On each rotor mast a sliding sleeve sets the blades' pitch. This part sits on the sleeve, turns with it at 1,080 rpm and moves three links to the blades.

Measure from the mast's axis. The sleeve's seat is 25.03 mm in diameter and 10 mm long, between a shoulder and a snap ring. The links' ball centres lie at radius 40 mm, at 60, 180 and 300°. Each ball is 10 mm wide along the radius and held by an M4 screw that reaches 6 mm past it.

Two forked drive links turn the part. Their 3 mm pins lie 27 mm to each side along the 30° direction, in a plane shifted 6 mm from the axis toward 300°. The forks are 6.4 mm wide inside and 8 mm deep from the pin; the pins must be tight in this part.

If the servo stalls, each blade link pulls up to 290 N along the mast. Make 80 a year.

The loads are small but the positions matter, so I mill the plate from 6061-T6 flat bar and make the cross holes in a jig. Its 10 mm thickness fills the seat between shoulder and snap ring. The 25 mm bore is a press fit on the 25.03 mm seat.

A 36 mm round carries three ears, each 9 mm wide, that end at radius 35 mm, where the balls' inner faces lie. Their ends are tapped M4, 8 mm deep. At servo stall an ear bends with 290 × 22 = 6,380 N mm where it leaves the round, about 43 MPa.

A bar 6 mm wide makes both tongues for the drive forks, with 0.2 mm of play on each side. It ends 4.5 mm beyond each pin and so stays clear of the fork's floor. The pin holes are reamed to 2.99 mm, which keeps the pins tight here and lets the forks turn on them. Inside corners are blended at 3.5 mm.

The part in build123d (millimetres):

```python
"""Pitch plate."""

from collections import namedtuple
from build123d import *

Bore = namedtuple("Bore", "at along d depth finish", defaults=[None])
PITCH = {3: 0.5, 4: 0.7, 5: 0.8, 6: 1, 8: 1.25}
RUN_OUT = 3  # pitches of drilled hole under a thread
BLEND = 3.5  # inside corners of milled outlines
SIDES = (-1, 1)
X = Vector(1, 0, 0)
Y = Vector(0, 1, 0)
BEARINGS = {"6004": (20, 42, 12, 27), "6003": (17, 35, 10, 22.8), "6002": (15, 32, 9, 20.6), "6900": (10, 22, 6, 13.8), "6805": (25, 37, 7, 28.8)}
PRESS = 0.01
LINK_R = 40
LINK_ANGLE = 60
PITCH_PLATE_D, PITCH_PLATE_T, EAR_W = 36, 10, 9
DRIVEN_R = 27
SCISSOR_ANGLE = 30
SCISSOR_OFFSET = -6
SCISSOR_PIN = 3
KNUCKLE_W = 6
BALL_W = 10
BLADES = 3


def drill(holes):
    """Cuts holes in the part that is being built. A thread is plain at its major diameter, with the drilled core running on under it."""
    for hole in holes:
        with Locations(Plane(hole.at, z_dir=hole.along)):
            Cylinder(hole.d / 2, hole.depth, align=(Align.CENTER, Align.CENTER, Align.MIN), mode=Mode.SUBTRACT)
            if hole.finish == "tap":
                Cylinder((hole.d - PITCH[hole.d]) / 2, hole.depth + RUN_OUT * PITCH[hole.d], align=(Align.CENTER, Align.CENTER, Align.MIN), mode=Mode.SUBTRACT)


def inside_corners(sketch):
    """The corners of a sketch that point into it, where a cutter leaves its radius."""
    face, ring = sketch.face(), [Vector(0.05, 0).rotate(Axis.Z, a + 7) for a in range(0, 360, 15)]
    return [v for v in sketch.vertices() if sum(face.is_inside(Vector(v) + p) for p in ring) > 13]


SLIDER_BORE, YOKE_BORE, SLIDER_HALF = *BEARINGS["6805"][:2], BEARINGS["6805"][2] / 2
LINK_WAYS = [X.rotate(Axis.Z, LINK_ANGLE + 360 * k / BLADES) for k in range(BLADES)]
PITCH_PLATE_TAPS = [Bore(way * (LINK_R - BALL_W / 2), -way, 4, 8, "tap") for way in LINK_WAYS]
SCISSOR_WAY, SCISSOR_AXIS = (way.rotate(Axis.Z, SCISSOR_ANGLE) for way in (X, Y))


def knuckle_bar(reach):
    """Both scissors' tongues, with their pins a reach from the middle, in the sketch that is being drawn."""
    with Locations(SCISSOR_AXIS * SCISSOR_OFFSET):
        Rectangle(2 * reach + 3 * SCISSOR_PIN, KNUCKLE_W, rotation=SCISSOR_ANGLE)


def knuckle_holes(reach):
    return [Bore(SCISSOR_WAY * s * reach + SCISSOR_AXIS * (SCISSOR_OFFSET - KNUCKLE_W / 2), SCISSOR_AXIS, SCISSOR_PIN - PRESS, KNUCKLE_W + 1, "ream") for s in SIDES]


def pitch_plate_outline():
    with BuildSketch() as outline:
        Circle(PITCH_PLATE_D / 2)
        with PolarLocations(0, BLADES, LINK_ANGLE):
            Rectangle(LINK_R - BALL_W / 2, EAR_W, align=(Align.MIN, Align.CENTER))
        knuckle_bar(DRIVEN_R)
        fillet(inside_corners(outline), BLEND)
    return outline.sketch


with BuildPart() as plate:
    extrude(pitch_plate_outline(), amount=PITCH_PLATE_T / 2, both=True)
    Hole(SLIDER_BORE / 2)
    drill(PITCH_PLATE_TAPS + knuckle_holes(DRIVEN_R))

result = plate.part
```
